- A swinging carrier holds both driven wheels of a cart; this pin is its hinge. It swings 1.1 degrees each way, all day.
- Positions count from the middle of the pin.
- The carrier has a dry plain bush at each end, 12.02 mm bore and 12 mm long, with its outer face at 66 mm.
- A fixed fork has 6 mm cheeks from 66.5 to 72.5 mm on each side, with 12 mm holes.
- Worst load: 1.75 kN across one end, when the cart brakes with its payload at the rear. From the middle of a bush to the middle of its cheek is 9.5 mm.
- The pin must not wander out, and must come out with hand tools.
- Dusty workshop floor, no greasing.
- 100 a year.

Dry bushes want a hard, smooth and rustproof surface, so the pin is cut from hardened, ground and hard-chromed shafting. Only its ends are turned. At 11.97 mm it has 0.05 mm of play in the bushes and 0.03 mm in the cheeks, and slides in by hand.

Bending is mild: 1.75 kN x 9.5 mm over 168 mm3 is about 100 MPa.

A groove near each end takes a standard circlip for a 12 mm shaft, which pliers remove. The grooves are 11.5 mm in diameter and 1.1 mm wide. They start 73 mm from the middle, 0.5 mm outside the cheeks, so the rings do not pinch the fork. They lie beyond the loaded length and do not weaken it.

The total length of 156 mm leaves 3.9 mm of shaft outside each groove. Chamfers of 0.5 mm lead the pin into the bushes.

The model, in build123d:

```python
"""Pivot pin."""

from build123d import *

BREAK = 0.5
DRIVE_W = 130
PIVOT_D = 12
PIVOT_L = 156
PIVOT_PLAY = 0.5
PIVOT_FLANGE = (20, 1)
YOKE_T = 6
YOKE_SPAN = DRIVE_W + 2 * (PIVOT_FLANGE[1] + PIVOT_PLAY + YOKE_T)
GROOVE_D = 11.5
GROOVE_W = 1.1
GROOVE_AT = YOKE_SPAN / 2 + PIVOT_PLAY
LOW = (Align.CENTER, Align.CENTER, Align.MIN)


def ring(outer, bore, height):
    with BuildPart() as piece:
        Cylinder(outer / 2, height, align=LOW)
        Hole(bore / 2)
    return piece.part


PIVOT_FIT = PIVOT_D - 0.03

with BuildPart() as pin:
    Cylinder(PIVOT_FIT / 2, PIVOT_L)
    chamfer(pin.edges().filter_by(GeomType.CIRCLE), BREAK)
    with Locations(Pos(0, 0, GROOVE_AT), Rot(180, 0, 0) * Pos(0, 0, GROOVE_AT)):
        add(ring(PIVOT_D + 1, GROOVE_D, GROOVE_W), mode=Mode.SUBTRACT)

result = pin.part
```
